A hand-tilted rotor carrier on a toy quadcopter must stay at either end of its 90-degree swing, and this part holds it there by pressing down on a tooth on the carrier's axle. From the hinge line, the tooth's crest reaches 4.7 mm and is 2.9 mm wide; at both ends of the swing its flank stands 3.9 mm above the line, where about 9 N is wanted. The part mounts on a flat surface 2 mm above the hinge line, which has two holes for 1.4 mm screws, 5 mm apart and 13.8 mm ahead of it. From 10 mm behind the screws it runs between two posts 3.3 mm apart, and a roof lies 7 mm above the hinge line; plan on 200,000 a year.

A cantilever leaf fits the long, low space. It is stamped from 0.4 mm full-hard 301 stainless strip and bent three times: up over the tooth, down to a rounded nose almost over the hinge, and up again at a short lip, so that no edge scrapes the plastic.

Free, the nose stands 2.8 mm above the hinge line. The flank lifts it 1.1 mm at either end, for about 9 N, and the crest lifts it 1.9 mm, for about 18 N.

The leaf is 9.4 mm wide at the screws and tapers to 3 mm just before the posts. That clears them by 0.15 mm a side and evens out the stress: 18 × 11.7 / (9.4 × 0.4² / 6) = 840 MPa at the start of the taper, and much the same at its end. Beside the screw holes I estimate 1,100 MPa, so it needs the full-hard temper and a test for lasting set.

The part in FreeCAD (millimetres):

```python
"""Detent leaf. The origin lies midway between the screws on the mounting surface, 2 mm above the hinge line and 13.8 mm ahead of it; Y points forward, Z up.

Drawn free: the tooth lifts its nose 1.1 mm on the stops, with 9 N, and 1.9 mm between them, with 18 N and 1100 MPa at the screws."""

import math
import FreeCAD as App
import Part
from FreeCAD import Vector

RING_H = 7
LEAF_T = 0.4
LEAF_R = 1.6
LEAF_HOLE_D = 1.6
LEAF_HOLES = [(-2.5, 0), (2.5, 0)]
LEAF_RUNS = [(4.4, 25), (5, -75), (0.5, 100)]
LEAF_HEEL, LEAF_LIP, LEAF_CORNER = 2.5, 0.5, 1
LEAF_ROOT_W, LEAF_TIP_W, LEAF_TAPER = 9.4, 3, (1.8, 9.8)  # the taper's ends lie this far behind the screws


def along(angle):
    """The unit vector at this angle from Y towards Z."""
    return Vector(0, math.cos(math.radians(angle)), math.sin(math.radians(angle)))


def leaf_line(offset):
    """The leaf's middle line, from its heel past the screws to its lip, moved sideways by offset."""
    edges = []
    heading = 180
    point = Vector(0, 0, LEAF_T / 2)
    start = Vector(0, LEAF_HEEL, LEAF_T / 2) + along(heading + 90) * offset
    for run, bend in LEAF_RUNS:
        point = point + along(heading) * run
        end = point + along(heading + 90) * offset
        edges.append(Part.LineSegment(start, end).toShape())

        side = math.copysign(90, bend)
        middle_r = LEAF_R + LEAF_T / 2
        r = middle_r + math.copysign(1, bend) * offset
        centre = point + along(heading - side) * middle_r
        middle = centre + along(heading + side - bend / 2) * r
        start = centre + along(heading + side - bend) * r
        edges.append(Part.Arc(end, middle, start).toShape())
        point = centre + along(heading + side - bend) * middle_r
        heading -= bend
    edges.append(Part.LineSegment(start, start + along(heading) * LEAF_LIP).toShape())
    return edges


# bent strip
lower, upper = leaf_line(LEAF_T / 2), leaf_line(-LEAF_T / 2)
heel = Part.LineSegment(lower[0].Vertexes[0].Point, upper[0].Vertexes[0].Point).toShape()
lip = Part.LineSegment(lower[-1].Vertexes[-1].Point, upper[-1].Vertexes[-1].Point).toShape()
profile = Part.Face(Part.Wire(lower + [lip] + upper[::-1] + [heel]))
profile.translate(Vector(-LEAF_ROOT_W, 0, 0))
strip = profile.extrude(Vector(2 * LEAF_ROOT_W, 0, 0))

# plan
wide, narrow = LEAF_TAPER
edge = [(LEAF_ROOT_W / 2, LEAF_HEEL), (LEAF_ROOT_W / 2, -wide), (LEAF_TIP_W / 2, -narrow), (LEAF_TIP_W / 2, -3 * narrow)]
outline = edge + [(-x, y) for x, y in edge[::-1]]
plan = Part.Face(Part.makePolygon([Vector(x, y, -RING_H) for x, y in outline + outline[:1]]))
leaf = strip.common(plan.extrude(Vector(0, 0, 2 * RING_H))).removeSplitter()

# heel corners
corners = [
    e for e in leaf.Edges
    if abs(e.CenterOfMass.x) > LEAF_ROOT_W / 2 - 0.01 and e.CenterOfMass.y > LEAF_HEEL - 0.01
]
leaf = leaf.makeFillet(LEAF_CORNER, corners)

for x, y in LEAF_HOLES:
    leaf = leaf.cut(Part.makeCylinder(LEAF_HOLE_D / 2, 2 * RING_H, Vector(x, y, -RING_H)))

result = leaf
Part.show(result)
```
